Each end of a wafer guard has a small optical sensor glued into it, with two soldered leads that need covering. One design should serve both the top and the bottom.

Datum: the guard's end face and the edge of the bracket beside it, in mm. The end face is 15 long from the bracket and 9 wide, with 4 mm radii on its two outer corners. The sensor comes out 12.5 from the bracket, in the middle of the width. An M3 thread is 8 from the bracket, also in the middle. The two leads, 0.7 in diameter, bend over and run past that screw to the bracket's edge. That edge stands at least 4.8 past the guard's end face and closes the side. At the top the leads go on into a 3 mm hole in that edge, centred 1.5 past the end face and 1.5 off the middle of the width. At the bottom they turn into a groove, 1.5 wide and deep, that runs up the guard's back to the same hole, centred 2.75 off the middle.

Wafer rims pass within 3 mm of the outer corners, so nothing may stick out beyond the guard's outline. It must be black and wipe clean. We need 120 a year.

The cap follows the guard's end, 15 x 9 mm with 4 mm corners, so nothing reaches nearer to the wafers. It is 4.8 mm tall, so the bracket's edge covers its whole open side.

Inside is a pocket 3 mm deep, enough for the leads to bend over and pass the screw. The side walls are 1 mm and the roof 1.8 mm. The pocket runs out open towards the bracket, which closes it. The leads leave by the bracket's hole at the top and by the guard's groove at the bottom, so the cap needs no hole for them.

Walls this thin next to the wafers need metal, so I mill the cap from 6061-T6 and anodise it black. The outer edges have a 2 mm radius, which still leaves about 1 mm over the pocket's corner.

A single 3.4 mm hole takes the screw. Its countersink is 1.1 mm deep and stays within the roof. The hole is in the middle of the width, so the same cap turns over to fit the other end.

The model, in OpenSCAD:

```openscad
// End cap, roof up. z = 0 is the guard's end face, and the bracket's edge
// (the seam) is at x = -31. The width runs from y = 0 to 9.

$fn = 96;

CHEEK_T = 9;
GUARD_SEAM = -31;
GUARD_NOSE = -46;
GUARD_R = 4;
END_CAP_T = 4.8;
END_CAP_R = 2;
END_CAP_SCREW = -39;
CAP_WALL = 1;
CAP_ROOM = 3;
HEAD = 5.6;   // DIN 963 countersunk head, M3
CLEAR = 3.4;  // M3
eps = 0.01;

// Guard and end caps from above, drawn on past the seam:
// the hull of a round child set at each corner's centre.
module nose_outline() {
    hull()
        for (x = [GUARD_NOSE + GUARD_R, GUARD_SEAM + 5],
             y = [GUARD_R, CHEEK_T - GUARD_R])
            translate([x, y, 0]) children();
}

// A post with its top edge rounded.
module rounded_post(r, h, rounded) {
    rotate_extrude()
        polygon(concat(
            [[0, 0], [r, 0]],
            [for (i = [0 : 24])
                let (a = i * 90 / 24)
                [r - rounded + rounded * cos(a), h - rounded + rounded * sin(a)]],
            [[0, h]]
        ));
}

// A through hole, countersunk at 90 degrees from the top.
module screw_hole(d, depth, sink) {
    translate([0, 0, -eps])
        cylinder(d = d, h = depth + 2 * eps);
    translate([0, 0, depth - (sink - d) / 2])
        cylinder(r1 = d / 2, r2 = sink / 2 + eps, h = (sink - d) / 2 + eps);
}

module end_cap() {
    difference() {
        nose_outline() rounded_post(GUARD_R, END_CAP_T, END_CAP_R);

        // the seam
        translate([GUARD_SEAM, -eps, -eps])
            cube([GUARD_R + 6, CHEEK_T + 2 * eps, END_CAP_T + 2 * eps]);

        // room for the sensor's leads
        translate([0, 0, -eps])
            nose_outline() cylinder(r = GUARD_R - CAP_WALL, h = CAP_ROOM + eps);

        translate([END_CAP_SCREW, CHEEK_T / 2, 0])
            screw_hole(CLEAR, END_CAP_T, HEAD);
    }
}

end_cap();
```
